This part carries the driven end of a tilting cradle, together with the motor that turns it by a toothed belt. Origin: the tilt axis; y to the rear, z up.

- Stands on a flat steel wall, 8 mm thick, from y = -152 to 85 and z = -108 to -8. The wall has a window of 63 × 65 mm centred at z = -55.2.
- Holds the outer ring of a 6001 bearing (28 × 8 mm), put in from the cradle's side, under up to 400 N.
- The motor comes through the window from behind: pilot 38.1 mm, four M4 threads on a 47.14 mm square, nominally at z = -55.2. It must shift 1.5 mm up and down to tension the belt. Its pulley, 24 mm across, is already fitted.
- A belt hood, 71 mm wide and hollow up to z = 35, is open at the back, which this part must shut. It is held by M4 screws at y = ±44, z = -45.
- The axis must return to its place after removal.
- 150 a year.

Bearing and motor sit on one piece, so the belt's pull closes within it. It is milled from 12 mm 6061-T6 plate.

The bearing seat is bored 27.98 mm for a tight outer ring and is 8 mm deep. The 4 mm left behind it, with a 22 mm hole, forms the shoulder.

The motor's pilot runs in an upright slot 38.4 mm wide, with 3 mm between its end centres; four 4.5 mm slots match it. That gives the 1.5 mm each way, and the fitted pulley passes through the same slot.

Five M6 screws, sunk below the face, clamp the plate beside the window. Two 6 mm dowels bring the axis back after a belt change. Around the bearing the plate rises to z = 36 and is 72 mm wide, just enough to shut the hood. Two M4 threads hold that hood.

The part in build123d (millimetres):

```python
"""Right side plate. Its slots let the motor tighten the belt, and its boss shuts the back of the hood.
The origin is the tilt axis at the wall's face; here x runs to the front, y up, and z from the wall toward the cradle."""

import math
from build123d import *

SIDE_PLATE_T, SIDE_PLATE_Y, SIDE_PLATE_Z, SIDE_BOSS = 12, (-102, 80), (-88, 4), (36, 27)
SIDE_SCREWS = [(-73, -21), (-73, -45), (-73, -69), (55, -21), (55, -69)]
SIDE_DOWELS = [(-55, -21), (41, -21)]
TILT_BEARING = (12, 28, 8)
BELT_C = 55.2
STEPPER_HOLE = 47.14 / 2
GUARD_TOP = 32
GUARD_SCREWS = [(y, -45) for y in (-44, 44)]
METRIC = {3: (0.5, 3.4, 6.5, 3.5, 5.5, 2.5), 4: (0.7, 4.5, 8, 4.5, 7, 3), 5: (0.8, 5.5, 10, 5.5, 8.5, 4),
          6: (1, 6.6, 11, 6.5, 10, 5), 8: (1.25, 9, 15, 8.5, 13, 6), 10: (1.5, 11, 18, 10.5, 16, 8)}
LEAD_IN = 0.5
UP = (0, 0, 1)
UNDER_TOP = (Align.CENTER, Align.CENTER, Align.MAX)


def facing(points, way):
    return [Plane(point, z_dir=way).location for point in points]


def drill(points, way, d, depth):
    """Holes into the face that looks along way."""
    with Locations(*facing(points, way)):
        Cylinder(d / 2, depth, align=UNDER_TOP, mode=Mode.SUBTRACT)


def counterbore(points, way, m, through, sink=None):
    drill(points, way, METRIC[m][1], through)
    drill(points, way, METRIC[m][2], sink or METRIC[m][3])


def countersink(points, way, d, across):
    with Locations(*facing(points, way)):
        Cone(d / 2, across / 2, (across - d) / 2, align=UNDER_TOP, mode=Mode.SUBTRACT)


def seat(points, way, d, depth):
    """A bore that fits, with its lead-in."""
    drill(points, way, d, depth)
    countersink(points, way, d, d + 2 * LEAD_IN)


def blend(before, corner, after, radius):
    """Start, middle and end of the arc that rounds a corner."""
    u, v = (before - corner).normalized(), (after - corner).normalized()
    half = math.radians(u.get_angle(v)) / 2
    leg = radius / math.tan(half)
    return corner + u * leg, corner + (u + v).normalized() * (radius / math.sin(half) - radius), corner + v * leg


def outline(corners, mode=Mode.ADD):
    """A face from corners (x, y) or (x, y, radius)."""
    points = [Vector(c[0], c[1]) for c in corners]
    arcs = [blend(points[k - 1], p, points[(k + 1) % len(points)], c[2]) if c[2:] else (p, None, p) for k, (p, c) in enumerate(zip(points, corners))]
    edges = []
    for arc, following in zip(arcs, arcs[1:] + arcs[:1]):
        if arc[1] is not None:
            edges.append(Edge.make_three_point_arc(*arc))
        if (following[0] - arc[2]).length > 1e-6:
            edges.append(Edge.make_line(arc[2], following[0]))
    face = Face(Wire(edges))
    add(face if face.normal_at().Z > 0 else -face, mode=mode)


def at_height(points, z):
    return [(x, y, z) for x, y in points]


def square(half):
    return [(x, y) for x in (-half, half) for y in (-half, half)]


def side_plate(hand, crown):
    """Carries one bearing of the cradle. It lies on the steel wall at z = 0; hand is -1 for this plate, which turns the brief's y into -x."""
    (front, rear), (low, top), half = SIDE_PLATE_Y, SIDE_PLATE_Z, SIDE_BOSS[0]
    corners = [(front, low, 2), (rear, low, 2), (rear, top, 2), (half, top, 7), (half, crown, 4), (-half, crown, 4), (-half, top, 7), (front, top, 2)]
    with BuildPart() as p:
        with BuildSketch():
            outline([(hand * y, z, r) for y, z, r in corners])
        extrude(amount=SIDE_PLATE_T)
        seat([(0, 0, SIDE_PLATE_T)], UP, TILT_BEARING[1] - 0.02, TILT_BEARING[2])  # N7
        drill([(0, 0, SIDE_PLATE_T)], UP, 22, SIDE_PLATE_T)
        counterbore([(hand * y, z, SIDE_PLATE_T) for y, z in SIDE_SCREWS], UP, 6, SIDE_PLATE_T)
        seat([(hand * y, z, SIDE_PLATE_T) for y, z in SIDE_DOWELS], UP, 6, SIDE_PLATE_T)
    return p.part


with BuildPart() as p:
    add(side_plate(-1, GUARD_TOP + 4))
    with BuildSketch():
        with Locations((0, -BELT_C)):
            SlotCenterToCenter(3, 38.4, rotation=90)
            with Locations(*square(STEPPER_HOLE)):
                SlotCenterToCenter(3, METRIC[4][1], rotation=90)
    extrude(amount=SIDE_PLATE_T, mode=Mode.SUBTRACT)
    drill(at_height(GUARD_SCREWS, SIDE_PLATE_T), UP, 4, SIDE_PLATE_T)

result = p.part
```
